The starboard propeller of an 11.8 kg bait boat drives ahead when it turns clockwise, seen from astern. It also runs in reverse. Its motor gives 0.04 N m at 5,000 rpm and 0.16 N m if weed jams it. About 4 N of thrust is wanted at 0.8 m/s.

It sits on a 4 mm shaft. A brass hexagon, 7.94 mm across flats, drives it from the front and may enter it by 3 mm. Measured aft from the hexagon's end, the shaft is threaded M4 from 4.6 to 14.1 mm, and a lock nut 5 mm thick must fit there. The half tunnel above has a 24.5 mm radius.

Expect weed, grit and the odd fishing line. We build 6,000 boats a year with one each; an angler should be able to replace it.

Torque must not rely on the nut, because the propeller reverses. The hub therefore has a hexagon socket 3 mm deep and 8.1 mm across flats, and the nut only keeps it on. The hub is 10 mm long: 7 mm lie aft of the hexagon's end, which leaves 7.1 mm of shaft for the 5 mm nut.

Three blades reach a 22 mm radius, about 2.4 mm clear of the tunnel. The pitch is 30 mm: 2π x 0.04 / 0.03 gives 8.4 N of ideal thrust, so half may be lost. The blade angle is held to 42° at the root.

Chord grows to 18 mm at 13 mm radius and falls to 5 mm at the tip; thickness, square to the blade, goes from 1.8 mm at the root to 1 mm (2.4 to 1 mm along the shaft). Glass-filled nylon keeps such thin blades stiff, and moulding gives their twist without further work.

The part in FreeCAD (millimetres):

```python
"""Right propeller. The hub's aft end is at z = 0 and z points to the bow; the brass hexagon, the drive dog, ends at z = 7."""

import math
import FreeCAD as App
import Part
from FreeCAD import Vector

PROP_PITCH, HUB_D, HUB_L, HUB_BORE, HUB_SOCKET, BLADES = 30, 12, 10, 4.1, 3, 3
BLADE_ROWS = [(3, 8, 2.4), (8, 13, 2.1), (13, 18, 1.8), (17, 17, 1.5), (20, 12.5, 1.2), (22, 5, 1)]  # radius, chord, thickness along the shaft
DOG_FLATS = 7.938


def tan(angle):
    return math.tan(math.radians(angle))


def blade_line(r, across):
    """A point on the blade's mean surface; across is measured along the chord."""
    angle = min(math.atan(PROP_PITCH / (2 * math.pi * r)), math.radians(42))
    return Vector(r, across * math.cos(angle), HUB_L / 2 + across * math.sin(angle))


def spline(points):
    curve = Part.BSplineCurve()
    curve.interpolate(points)
    return curve.toShape()


def hexagon(inradius, z):
    """A closed hexagon wire at height z, with a corner on +x."""
    r = inradius / math.cos(math.radians(30))
    corners = [Vector(r * math.cos(math.radians(60 * i)), r * math.sin(math.radians(60 * i)), z) for i in range(6)]
    return Part.makePolygon(corners + corners[:1])


wires = []
for r, chord, thick in BLADE_ROWS:
    lead, middle, trail, land = blade_line(r, chord / 2), blade_line(r, 0), blade_line(r, -chord / 2), Vector(0, 0, 0.4)
    back, face = (spline([lead + land * s, middle + Vector(0, 0, s * thick * share), trail + land * s]) for s, share in ((1, 0.55), (-1, 0.45)))
    wires.append(Part.Wire([back, Part.makeLine(trail + land, trail - land), face, Part.makeLine(lead - land, lead + land)]))

blade = Part.makeLoft(wires, True, False, False, 8)
blades = [blade.rotated(Vector(0, 0, 0), Vector(0, 0, 1), i * 360 / BLADES) for i in range(BLADES)]

propeller = Part.makeCone(HUB_D / 2, HUB_D / 2 - HUB_L * tan(0.5), HUB_L).multiFuse(blades)
propeller = propeller.cut(Part.makeCylinder(HUB_BORE / 2, HUB_L))

# takes the drive dog
inradius = DOG_FLATS / 2 + 0.08
socket = Part.makeLoft([hexagon(inradius, HUB_L - HUB_SOCKET), hexagon(inradius + HUB_SOCKET * tan(0.5), HUB_L)], True, True)
propeller = propeller.cut(socket)

result = propeller
Part.show(result)
```
